All plugs of a small machine enter through this panel, which also wraps its front corners. Datum: the body's front left corner; z from the floor plate's underside.

- Frame behind it: 150 wide from x 2, front face y 2; right corner cut at 55 degrees from (108,0), outside. Its floor plate, z 0 to 10, lies 0.8 further back at the front and the cut corner; its front left corner is cut back for an inside bend of 5. An arch leaves x 21 to 98, z 10 to 79 unsupported.
- M3 threads: left side y 14 and right side y 77, both at z 5 and 88; front (22,120.5) (92,120.5).
- Deck above, from z 95, notched from x 12.7 to 101.3 for a neck at x 13.5 to 100.5, which is covered up to a hood at z 126.
- Side covers start at y 19.5 left, y 83 right.
- D-shells: 39.8 x 9.2 at (70,49), posts 47.04 apart; 16.3 x 7.9 at (47,29.5), posts 25 apart. M14 union (75,29). Lamps (26,61.5) (33.5,61.5) (41,61.5), holes 5; reset (29,18), hole 7.5.
- 100 N push on the larger plug; daily scratching.
- 300 a year.

Plugs and posts scratch paint, so this is bare 304 stainless, 2 mm, laser-cut and bent. The 100 N acts over the 77 mm arch. At the plug, about 45 mm of height is left between the holes, and as a plain beam that strip sees about 60 MPa, well within 304.

One piece makes left return, front, cut corner and right return, with a tongue rising to cover the neck. Gaps of 0.5 mm part it from deck, hood and side covers; at each side of the tongue the deck's notch leaves 0.8 mm.

Three bends in a row never come out exact. I make the panel 150.6 mm wide inside for a 150 mm frame. It seats by its front and left return; the long cut corner is springy, and the right return's screws draw it flush. For the same reason the six countersunk holes are drilled after bending, in a jig that copies the frame.

The two D-shaped cut-outs are larger than the shells, and the connectors are held by their posts in 3.1 mm holes.

The part in FreeCAD (millimetres):

```python
"""End panel."""

import math
import FreeCAD as App
import Part
from FreeCAD import Vector

WIDTH, LENGTH = 154, 254
FRONT, CUT_ANGLE = 108, 55  # width of the end face, and the angle of the cut corner to it
SHEET, BEND_R, PANEL_BEND_R = 2, 2, 5  # the body's covers, and their inside bend radii
SEAM = 0.5  # gap between neighbouring covers
AXIS_X = 57
LOWER_T, BASE_GAP, UPPER_T = 10, 6, 8
FLOOR_T = 10
POST_H = 85
DECK_T = 9
SLOT_H = 22
Z_UPPER = LOWER_T + BASE_GAP
Z_FLOOR = Z_UPPER + UPPER_T
Z_INSIDE = Z_FLOOR + FLOOR_T
Z_DECK = Z_INSIDE + POST_H
Z_SLOT = Z_DECK + DECK_T
Z_HOOD = Z_SLOT + SLOT_H
CLEAR = {2: 2.4, 3: 3.4, 4: 4.5, 5: 5.5, 6: 6.6}
FLAT_HEAD = {3: (6.72, 2), 4: (8.96, 2.5)}  # ISO 10642: head, key
SHEET_HOLE = 4  # under an M3 countersink in sheet, so that a land is left


def plan(inset, front_r, back_r, width=WIDTH, play=0):
    """The five corners (x, y, radius) of the body's plan, set in from its skin; the end face and the cut corner lie further in by the play."""
    fore = inset + play
    front = FRONT - fore * math.tan(math.radians(CUT_ANGLE / 2))
    side = fore + (width - inset - front) * math.tan(math.radians(CUT_ANGLE))
    return [(inset, fore, front_r), (front, fore, front_r), (width - inset, side, front_r), (width - inset, LENGTH - inset, back_r), (inset, LENGTH - inset, back_r)]


def rectangle(x0, y0, x1, y1, r):
    return [(x0, y0, r), (x1, y0, r), (x1, y1, r), (x0, y1, r)]


LEFT = Vector(-1, 0, 0)
RIGHT = Vector(1, 0, 0)
FORE = Vector(0, -1, 0)
AFT = Vector(0, 1, 0)
UP = Vector(0, 0, 1)
NECK_W = 83
PANEL_H, LEFT_RETURN, RIGHT_RETURN, RETURN_R = Z_DECK - Z_FLOOR - SEAM, 19, 82.5, 1.5
PANEL_PLAY = 0.6
PANEL_W = WIDTH + PANEL_PLAY
TONGUE_W, TONGUE_H = NECK_W + 2 * SHEET, Z_HOOD - Z_FLOOR - SEAM
LOW_SCREW, HIGH_SCREW, LEFT_RETURN_SCREW, RIGHT_RETURN_SCREW = FLOOR_T / 2, 88, 14, 77
TONGUE_SCREWS = [(AXIS_X - 35, 120.5), (AXIS_X + 35, 120.5)]
LAMPS, LAMP_HOLE_D = [(26 + 7.5 * k, 61.5) for k in range(3)], 5
RESET_AT, RESET_HOLE_D = (29, 18), 7.5
POWER_AT, SERIAL_AT, VACUUM_AT = (70, 49), (47, 29.5), (75, 29)
POWER_POSTS = 47.04
POWER_CUT = (40.4, 9.8)
SERIAL_POSTS = 25
SERIAL_CUT = (18.4, 9.8)
POST_HOLE_D = 3.1
JACK_POSTS = [(x + side * posts / 2, z) for (x, z), posts in ((POWER_AT, POWER_POSTS), (SERIAL_AT, SERIAL_POSTS)) for side in (-1, 1)]
BULKHEAD_HOLE_D = 14.3
PANEL_SCREWS = [((0, LEFT_RETURN_SCREW, Z_FLOOR + z), LEFT) for z in (LOW_SCREW, HIGH_SCREW)] + [((PANEL_W, RIGHT_RETURN_SCREW, Z_FLOOR + z), RIGHT) for z in (LOW_SCREW, HIGH_SCREW)] + [((x, 0, Z_FLOOR + z), FORE) for x, z in TONGUE_SCREWS]


def outline(corners):
    """A face through corners (x, y, radius)."""
    points = [Vector(x, y, 0) for x, y, r in corners]
    ends, arcs = [], []
    for i, (x, y, r) in enumerate(corners):
        p = points[i]
        if not r:
            ends.append((p, p))
            arcs.append(None)
            continue
        back = (points[i - 1] - p).normalize()
        ahead = (points[(i + 1) % len(points)] - p).normalize()
        half = back.getAngle(ahead) / 2
        start = p + back * (r / math.tan(half))
        end = p + ahead * (r / math.tan(half))
        middle = p + (back + ahead).normalize() * (r / math.sin(half) - r)
        ends.append((start, end))
        arcs.append(Part.Arc(start, middle, end).toShape())
    edges = []
    for i, arc in enumerate(arcs):
        if arc:
            edges.append(arc)
        edges.append(Part.LineSegment(ends[i][1], ends[(i + 1) % len(ends)][0]).toShape())
    return Part.Face(Part.Wire(edges))


def slab(corners, z0, z1):
    return outline(corners).translated(UP * z0).extrude(UP * (z1 - z0))


def sideways(holes, z=0):
    return [(Vector(p[0], p[1], p[2] - z), n) for p, n in holes]


def drill(part, places, d, depth):
    return part.cut([Part.makeCylinder(d / 2, depth, p, way * -1) for p, way in places])


def countersink(part, places, size, depth, hole=None):
    head, hole = FLAT_HEAD[size][0], hole or CLEAR[size]
    part = drill(part, places, hole, depth)
    return part.cut([Part.makeCone(head / 2, hole / 2, (head - hole) / 2, p, way * -1) for p, way in places])


def dee(size, at=(0, 0), r=2.5):
    """A D-shell's corners: its sides lean by 10 degrees."""
    (w, h), (x, y) = size, at
    top = w / 2 + r * (1 / math.tan(math.radians(40)) - 1)
    low = top - h * math.tan(math.radians(10))
    return [(x - low, y - h / 2, r), (x + low, y - h / 2, r), (x + top, y + h / 2, r), (x - top, y + h / 2, r)]


def wall(bend_r, height, width=WIDTH):
    """A sheet wall all round the plan."""
    outside = slab(plan(0, bend_r + SHEET, BEND_R + SHEET, width), 0, height)
    return outside.cut(slab(plan(SHEET, bend_r, BEND_R, width), 0, height))


PANEL_HOLES = [*[(p, LAMP_HOLE_D) for p in LAMPS], (RESET_AT, RESET_HOLE_D), (VACUUM_AT, BULKHEAD_HOLE_D), *[(p, POST_HOLE_D) for p in JACK_POSTS]]
PANEL_CUTOUTS = [dee(POWER_CUT, POWER_AT), dee(SERIAL_CUT, SERIAL_AT)]

panel = wall(PANEL_BEND_R, PANEL_H, PANEL_W)
panel = panel.common(slab([(0, 0, 0), (PANEL_W, 0, 0), (PANEL_W, RIGHT_RETURN, 0), (AXIS_X, RIGHT_RETURN, 0), (AXIS_X, LEFT_RETURN, 0), (0, LEFT_RETURN, 0)], 0, PANEL_H)).removeSplitter()
return_ends = [
    e for e in panel.Edges
    if abs(e.CenterOfMass.z - PANEL_H) < 0.001
    and min(abs(e.CenterOfMass.y - y) for y in (LEFT_RETURN, RIGHT_RETURN)) < 0.001
]
panel = panel.makeFillet(RETURN_R, return_ends)
panel = panel.fuse(slab(rectangle(AXIS_X - TONGUE_W / 2, 0, AXIS_X + TONGUE_W / 2, SHEET, 0), PANEL_H, TONGUE_H)).removeSplitter()
for (x, z), d in PANEL_HOLES:
    panel = drill(panel, [(Vector(x, 0, z), FORE)], d, SHEET)
for cutout in PANEL_CUTOUTS:
    upright = outline(cutout).rotated(Vector(0, 0, 0), Vector(1, 0, 0), 90)
    panel = panel.cut(upright.extrude(AFT * SHEET))
panel = countersink(panel, sideways(PANEL_SCREWS, Z_FLOOR), 3, SHEET, SHEET_HOLE)

result = panel.removeSplitter()
Part.show(result)
```
